- Hinge pin of a rescue carabiner's gate, and also the guide and stop of its locking sleeve.
- Datum: middle of the frame's tongue, X along the pin.
- Tongue: 6.5 mm thick, 5 mm hole, must turn freely.
- Gate fork: 6.8 mm gap, but a spring bore hollows the cheeks, so they support the pin only beyond 4.75 mm from the middle.
- Near cheek: 5 mm hole, 6.2 mm recess from X 6.9 outward.
- Far cheek: 5 mm hole to X −6.6, then 3 mm, with a 90° countersink in the outer face at X −7.9.
- Sleeve: 6.2 mm slot on the near side, in a wall between 10.5 and 12 mm from the middle.
- Load: about 8 kN across the pin when the carabiner breaks.
- Fitted from the near side, permanent; wet and gritty use. 4,000 a year.

Bending governs, not shear. Each cheek's support is centred about 5.8 mm from the middle and each half of the tongue about 1.6 mm, a lever of 4.2 mm. A 4.95 mm shank in cold-drawn 304 at 860 MPa has a plastic moment of 17.4 N·m and holds about 8.3 kN. That is barely enough: 860 MPa is the tensile strength, and annealed bar, at 515 MPa, would hold only about 5 kN.

Setting a full-size shank could squeeze the fork onto the tongue. So the shank ends in a shoulder on the floor of the far hole, and only a thin tail, just under 3 mm, goes through and is spun into the countersink to 4.5 mm.

The head is 5.95 mm across, for 0.25 mm of play in the sleeve's slot, and reaches X 12.2, through the whole wall. Its underside stays 0.3 mm clear of the recess floor, so it cannot clamp the near cheek. The pin is turned in one piece and passivated.

The part in CadQuery (millimetres):

```python
"""Rivet. Along Z, with its tail as set. The head stands out of the gate, and guides and stops the sleeve."""

import cadquery as cq

HINGE_D = 5
BREAK = 0.3
RIVET_D, RIVET_TOP = 5.95, 12.2  # the head
HINGE_PLAY = 0.05
HEAD_FROM = 7.2
SHOULDER, TAIL_HOLE, TAIL_FROM, TAIL_D, TAIL_RIM = -6.6, 3, -7.1, 4.5, 0.4

TAIL_R, SHANK_R = (TAIL_HOLE - HINGE_PLAY) / 2, (HINGE_D - HINGE_PLAY) / 2

head = TAIL_D / 2
rim = TAIL_FROM - (TAIL_D - TAIL_HOLE) / 2
rivet = (
    cq.Workplane("XZ")
    .moveTo(0, rim - TAIL_RIM)
    .lineTo(head - TAIL_RIM, rim - TAIL_RIM)
    .lineTo(head, rim)
    .lineTo(TAIL_R, rim + head - TAIL_R)
    .lineTo(TAIL_R, SHOULDER)
    .lineTo(SHANK_R - BREAK, SHOULDER)
    .lineTo(SHANK_R, SHOULDER + BREAK)
    .lineTo(SHANK_R, HEAD_FROM - BREAK)
    .tangentArcPoint((BREAK, BREAK), relative=True)
    .lineTo(RIVET_D / 2, HEAD_FROM)
    .lineTo(RIVET_D / 2, RIVET_TOP - BREAK)
    .lineTo(RIVET_D / 2 - BREAK, RIVET_TOP)
    .lineTo(0, RIVET_TOP)
    .close()
    .revolve(360, (0, 0, 0), (0, 1, 0))
)

result = rivet
```
